Each end of a track has a rubber buffer that stops the carriage if all else fails, and this part holds it out from the end plate. The buffer is 20 mm in diameter and 20 mm long with an M6 stud of 12 mm, and its front must stand 60.5 mm from the plate's face. The plate is 12 mm thick and has a 6.6 mm hole for an M6 × 25 screw from outside. The carriage strikes squarely. With the arm it weighs about 40 kg and runs at up to 1 m/s, and its drive can push with 1,500 N. Two per track, 120 a year.

The length follows from the stop's position: 60.5 − 20 = 40.5 mm. Screw and stud are both M6 on one axis, so the post is a plain round bar with a thread in each end.

Each thread is 15 mm deep. The screw enters 13 mm and the stud 12 mm, so neither bottoms. The tap drills go 17 mm deep from each end and leave 6.5 mm of solid metal between them.

I take 18 mm bar, which backs all but the outer 1.5 mm of the buffer. The blow adds to the push: 40 kg at 1 m/s carry 20 J, and to stop them in 10 mm the buffer needs 2,000 N on average, besides the drive's 1,500 N. The section beside a thread is 226 mm², and 3,500 N gives 15.5 MPa. But rubber of this size takes only about 5 J in 10 mm, so at full speed it bottoms, and the peak is several times higher. Aluminium 6061-T6 yields at 276 MPa, which is 62 kN here, so the post is ample. The end plate and its screws must be checked for that peak too. The post is turned from bar, chamfered 0.5 mm at both ends and tapped from both ends.

The model, in build123d:

```python
"""Buffer post."""

from build123d import *

PITCH = {2.5: 0.45, 3: 0.5, 4: 0.7, 5: 0.8, 6: 1, 8: 1.25, 10: 1.5}
LEAD_IN = 0.5
OPEN_RAIL = 1829
BEAM_L = 1950
BUFFER_L = 20
BUFFER_POST_L = (BEAM_L - OPEN_RAIL) / 2 - BUFFER_L
DOWN = (Align.CENTER, Align.CENTER, Align.MAX)
FLIP = Rot(180, 0, 0)


def profile(*corners):
    """Half the section of a turned piece, from corners (diameter, z) or (diameter, z, chamfer)."""
    points = []
    for k, corner in enumerate(corners):
        here, before, after = (Vector(c[0] / 2, c[1]) for c in (corner, corners[k - 1], corners[(k + 1) % len(corners)]))
        points += [here + (other - here).normalized() * corner[2] for other in (before, after)] if len(corner) > 2 else [here]
    return Face(Wire.make_polygon([(p.X, 0, p.Y) for p in points]))


def drilled(places, d, depth):
    with Locations(*places):
        Cylinder(d / 2, depth, align=DOWN, mode=Mode.SUBTRACT)


def tapped(places, d, depth, blind=True):
    """Threads below the places; a blind one is drilled two pitches deeper."""
    if blind:
        drilled(places, round(d - PITCH[d] + 0.01, 1) if d > 2.5 else d - PITCH[d], depth + 2 * PITCH[d])
    drilled(places, d, depth)


with BuildPart() as post:
    revolve(profile((0, 0), (18, 0, LEAD_IN), (18, BUFFER_POST_L, LEAD_IN), (0, BUFFER_POST_L)), Axis.Z)
    tapped([Pos(0, 0, BUFFER_POST_L), FLIP], 6, 15)

result = post.part
```
